Insulated 24 V cables climb the front of a forklift mast in a gap 19 mm deep. They need a cover from height 1,365 to 2,243 mm. Points are (sideways, up) in mm; the cover's back lies 19 mm in front of the mast.
- The mast is 460 mm wide.
- M6 threads wait in it at (±205, 1410), (±205, 1820), (±186, 1940), (87, 1940) and (−198, 2180), with spacers where needed.
- Fitters must see the lifting screw up to height 1,905, over 320 mm of width. A clear guard, 444 mm wide, closes that view.
- From height 2,070 up, the lift motor's 150 mm square flange stands 5 mm through the cover's plane. Its leads leave to the right, out to 125 mm.
- The lift's carriage rises inside the mast to 2,220 mm, 24 mm below a fixed plate. Its sides, from ±161 mm outward, run 27 mm behind the cover.
- A junction box, M5 at (161, 1993) and (235, 2231), hangs on the cover; leads enter behind it at (210, 2042).
- People pass close by. 100 a year.

Sheet steel with a flange down each side covers the gap and stays stiff over 878 mm. It is 2.28 mm S235, laser cut and bent twice. At 500 mm it is wider than the mast, and its 30 mm flanges reach back past the mast's front, so nobody brushes the cables in passing. A finger still fits the 18 mm between flange and mast and can touch them; insulated and at 24 V, they do it no harm.

Two windows are open to the ends of the sheet. The lower one, 326 mm wide, shows the screw; the guard overlaps it on both sides. The upper one, 268 mm wide, lets the motor's flange and leads through. The band left between them, from 1,905 to 1,988 mm, joins the two sides and takes three of the screws.

Left open, the upper window has 59 mm free on each side of the motor's flange, where a hand can reach the rising carriage and be crushed under the fixed plate. So the cover has four more clinch nuts M5, at (±143, 2010) and (±143, 2230), for a steel sheet that closes this window. That sheet is a piece of its own and is asked of the mast's designer: 2.28 mm thick, 300 mm wide and from 1,970 to 2,240 mm, on 6 mm spacers. These keep it 3 mm clear of the flange, and the gap they leave is too narrow for a finger. The lift must not run without this sheet.

The sheet is too thin for threads that hold a box, so clinch nuts M5 are pressed in for it, beside a 40 mm hole for its leads. The other fixing holes are 6.6 mm.

CAD program (CadQuery, mm):

```python
"""Mast cover."""

import cadquery as cq


def both(points):
    """Points of the right half, followed by their mirror images."""
    return [*points, *[(-p[0], *p[1:]) for p in points[::-1]]]


def corners_of(wide, high, at=(0, 0)):
    return [(at[0] + i * wide / 2, at[1] + j * high / 2) for i in (-1, 1) for j in (-1, 1)]


T2 = 2.28
T19 = 19.05
CLINCH = {5: (6.4, 8.7, 2), 6: (8.7, 11, 4)}  # self-clinching nuts: hole, body, height
BACK = 710
MAST_TOP = 2244
SHELF_TOP = 1988
TOP_TIE = (1905, SHELF_TOP - T19)
FLANGE_X = 205
GUARD_POSTS = both([(FLANGE_X, 1410), (FLANGE_X, 1820)])
GUARD_SCREWS = both([(186, 1940)]) + [(87, 1940)]
MAST_COVER_Z, COVER_POST = (1365, MAST_TOP - 1), (-198, 2180)
CLOSING_NUTS = corners_of(286, 220, (0, 2120))  # for the sheet that closes the upper window
JUNCTION, JUNCTION_BOX = (198, 2112), (90, 250, 52)
HEAD_HALF = 250


def oblong(x0, x1, z0, z1, radius):
    """A window through the back sheet, with rounded corners."""
    return (
        cq.Workplane("XZ", origin=(0, BACK, 0))
        .center((x0 + x1) / 2, (z0 + z1) / 2)
        .rect(x1 - x0, z1 - z0)
        .extrude(T2)
        .edges("|Y")
        .fillet(radius)
    )


def channel(half, y, radius):
    """A block from y to the edges of the flanges, rounded along the bends."""
    low, high = MAST_COVER_Z
    return (
        cq.Workplane("XY", origin=(0, y, low))
        .box(2 * half, BACK + 28 - y, high - low, centered=(True, False, False))
        .edges("|Z and <Y")
        .fillet(radius)
    )


def ears(size, at=(0, 0)):
    """Screw holes of a boxed unit: four if it is large, else two."""
    four = corners_of(size[0] - 16, size[1] - 12, at)
    return four if size[0] >= 150 else four[::3]


cover = channel(HEAD_HALF, BACK - T2, 2 * T2).cut(channel(HEAD_HALF - T2, BACK, T2))
cover = cover.cut(oblong(-163, 163, 1300, TOP_TIE[0], 6))
cover = cover.cut(oblong(-134, 134, SHELF_TOP, 2300, 6))
for d, points in (
    (6.6, GUARD_POSTS + GUARD_SCREWS + [COVER_POST]),
    (CLINCH[5][0], ears(JUNCTION_BOX, JUNCTION) + CLOSING_NUTS),
    (40, [(JUNCTION[0] + 12, JUNCTION[1] - 70)]),
):
    cover = cover.cut(cq.Workplane("XZ", origin=(0, BACK, 0)).pushPoints(points).circle(d / 2).extrude(T2))

result = cover
```
